This is the pressure tube of a rodless air cylinder, 546 mm long between its end pieces, and all sizes count from the bore axis: piston seals run in a 32 H9 bore at up to 8 bar, and a 3.2 mm thick yoke, widening to 5 mm from 19.8 mm out, leaves through the top along the whole length to a carrier whose underside passes at 24.5 mm. A 6.8 mm wide steel band seals the opening from inside, and a 16 mm band covers it outside, held down by two magnet strips 2 mm high and 5.5 mm either side of the middle. At each end an M3 screw, 5 mm in, hangs the inner band from a saddle 6.2 mm wide and 9 mm long, seated 18.2 mm out; two M2.5 screws, 8.5 mm in and in line with the magnet strips, clamp the outer band, under a cover that snaps into gutters beside it. Each end piece is pulled on by four M6 screws on a 36 mm square, reaching 15 mm in, while a load rail and position switches grip 18 mm wide dovetails with 50° flanks, 26 mm out on the sides and bottom; 5,000 are needed a year.

The section is the same from end to end, so it is extruded in 6063-T6. The slot is left closed by a web and the bore has 0.3 mm of stock. After the slot is milled, a broach trues the bore and takes off the burr.

The slot is 4 mm wide, 0.4 mm clear of the yoke on each side, and opens to 5.8 mm from 18.4 mm out. The inner band overlaps it by 1.4 mm a side. The top lies at 23.5 mm, 1 mm under the carrier.

At 8 bar the tube opens like a split ring. The 6.7 mm wall at the lower dovetail's root sees about 490 N mm per mm: 490 × 6 / 6.7² = 65 MPa, against roughly 170 MPa proof stress. Corner lobes of 5.5 mm radius give the M6 threads their wall, and the threads run 17 mm deep. A 0.8 mm lead-in at each end lets seals enter uncut.

The model, in CadQuery:

```python
"""Barrel."""

from math import radians, sqrt, tan
import cadquery as cq

BORE = 32
LENGTH = 600
CAP = 52
CAP_L = 25.5
CAP_GRID = 36
BOSS_H = 1.5
BARREL_L = LENGTH - 2 * (CAP_L + BOSS_H)
BARREL_END = BARREL_L / 2
DIE_R = 0.4  # least corner of an extrusion
PITCH = {2.5: 0.45, 3: 0.5, 4: 0.7, 5: 0.8, 6: 1}  # ISO metric coarse
POINT, SINK = 140, 0.3  # carbide drills; the countersink on a thread
VALLEY, LOBE_R = 22, 5.5
BARREL_TOP = CAP_GRID / 2 + LOBE_R
DOVE_FACE, DOVE_W, DOVE_ANGLE = 26, 18, 50
LABEL_W, LABEL_DEPTH = 12, 1
SLOT_W, SLOT_OUTER_W, SLOT_LEDGE = 4, 5.8, 18.4
LAND_W, GUTTER_W, GUTTER_FLOOR, GUTTER_UNDERCUT = 16.4, 2.35, 21, 1.4
PASSAGE_D, PASSAGE_AT = 4, (10.5, -18)  # for the version with both ports at one end
STRIP_W, STRIP_ROOT_W, STRIP_H, STRIP_Y = 2.4, 3.2, 2, 5.5  # magnet strips, in dovetails
BARREL_THREAD = 17
BORE_LEAD = 0.8
SEAT_W, SEAT_L, SEAT_Z, SEAT_R = 6.5, 11.5, 18.2, 1.6  # milled seats of the inner band's saddles
OUTER_T = 0.15
LAND_Z = BARREL_TOP - OUTER_T
OUTER_SCREW_X = BARREL_END - 8.5
CLAMP_THREAD = 6.1


def spaced(count, pitch):
    return [(k - (count - 1) / 2) * pitch for k in range(count)]


SIDES = (1, -1)
CAP_SCREWS = [(y, z) for y in spaced(2, CAP_GRID) for z in spaced(2, CAP_GRID)]
OUTER_SCREWS = [(s * OUTER_SCREW_X, y) for s in SIDES for y in spaced(2, 2 * STRIP_Y)]


def slope(angle):
    return tan(radians(angle))


def mirrored(points, x=1, y=1):
    """A symmetric outline from its one half."""
    return [*points, *[(x * a, y * b) for a, b in reversed(points)]]


def turned(points):
    """A solid of revolution about Z from (radius, z) points."""
    return cq.Workplane("XZ").polyline(points).close().revolve(360, (0, 0), (0, 1))


def tapped(d, depth, sink=SINK, blind=True):
    """A coarse thread down from z = 0, with its countersink; a blind one is drilled 1.5 pitches deeper."""
    core, run_out = (d - PITCH[d]) / 2, depth + 1.5 * PITCH[d]
    mouth = [(d / 2 + sink, 0), (d / 2, -sink)] if sink else [(d / 2, 0)]
    end = [(core, -depth), (core, -run_out), (0, -run_out - core / slope(POINT / 2))] if blind else [(0, -depth)]
    return turned([(0, 0), *mouth, (d / 2, -depth), *end])


def placed(tool, plane, points):
    """Copies of a tool at points of a plane."""
    return cq.Workplane(plane).pushPoints(points).eachpoint(lambda at: tool.val().moved(at), True)


def outward(side, x):
    """The plane of an end at x from the middle: its X is across, its Y toward the slot."""
    return cq.Plane(origin=(side * x, 0, 0), xDir=(0, side, 0), normal=(side, 0, 0))


def dovetail_z(y):
    """Half the dovetail's width at y from the axis."""
    return DOVE_W / 2 - (DOVE_FACE - y) / slope(DOVE_ANGLE)


def barrel_outline():
    """As extruded, with a web that still shuts the slot; corners still sharp."""
    gutter = LAND_W / 2 + GUTTER_W
    lobe = CAP_GRID / 2
    flat = lobe - sqrt(LOBE_R**2 - (VALLEY - lobe) ** 2)  # where a lobe meets the side
    mid = lobe + LOBE_R / sqrt(2)
    side = mirrored(
        [
            (VALLEY, -flat),
            (VALLEY, -dovetail_z(VALLEY)),
            (DOVE_FACE, -DOVE_W / 2),
            (DOVE_FACE, -LABEL_W / 2),
            (DOVE_FACE - LABEL_DEPTH, -LABEL_W / 2),
        ],
        y=-1,
    )
    top = mirrored(
        [
            (lobe, BARREL_TOP),
            (gutter, BARREL_TOP),
            (gutter + GUTTER_UNDERCUT, GUTTER_FLOOR),
            (LAND_W / 2, GUTTER_FLOOR),
            (LAND_W / 2, LAND_Z),
            (STRIP_Y + STRIP_W / 2, LAND_Z),
            (STRIP_Y + STRIP_ROOT_W / 2, LAND_Z - STRIP_H),
            (STRIP_Y - STRIP_ROOT_W / 2, LAND_Z - STRIP_H),
            (STRIP_Y - STRIP_W / 2, LAND_Z),
            (SLOT_OUTER_W / 2, LAND_Z),
            (SLOT_OUTER_W / 2, SLOT_LEDGE),
        ],
        x=-1,
    )
    return (
        cq.Workplane("YZ")
        .polyline([(-a, -b) for a, b in side])
        .threePointArc((-mid, -mid), (-flat, -VALLEY))
        .polyline([(b, -a) for a, b in side])
        .threePointArc((mid, -mid), (VALLEY, -flat))
        .polyline(side)
        .threePointArc((mid, mid), (lobe, BARREL_TOP))
        .polyline(top)
        .threePointArc((-mid, mid), (-VALLEY, flat))
        .close()
    )


# the top runs smoothly into its lobes, all other corners are rounded
barrel = (
    barrel_outline()
    .extrude(BARREL_END, both=True)
    .edges("|X")
    .filter(lambda e: abs(abs(e.Center().y) - CAP_GRID / 2) > 0.01)
    .fillet(DIE_R)
)

bores = (
    cq.Workplane("YZ")
    .circle(BORE / 2)
    .pushPoints(CAP_SCREWS)
    .circle((6 - PITCH[6]) / 2)
    .pushPoints(mirrored([PASSAGE_AT], x=-1))
    .circle(PASSAGE_D / 2)
    .extrude(BARREL_END, both=True)
)
barrel = (
    barrel.cut(bores)
    .edges("%CIRCLE")
    .edges(cq.selectors.RadiusNthSelector(-1))
    .chamfer(BORE_LEAD)
)

barrel = barrel.cut(cq.Workplane("XY").box(BARREL_L, SLOT_W, CAP, centered=(True, True, False)))

seats = (
    cq.Workplane("XY", origin=(0, 0, SEAT_Z))
    .pushPoints([(side * BARREL_END, 0) for side in SIDES])
    .rect(2 * SEAT_L, SEAT_W)
    .extrude(BARREL_TOP - SEAT_Z)
    .edges("|Z")
    .fillet(SEAT_R)
)
barrel = barrel.cut(seats)

cap_thread = tapped(6, BARREL_THREAD, blind=False)
for side in SIDES:
    barrel = barrel.cut(placed(cap_thread, outward(side, BARREL_END), CAP_SCREWS))

land = cq.Plane(origin=(0, 0, LAND_Z), xDir=(1, 0, 0), normal=(0, 0, 1))
barrel = barrel.cut(placed(tapped(2.5, CLAMP_THREAD, sink=0), land, OUTER_SCREWS))

result = barrel
```
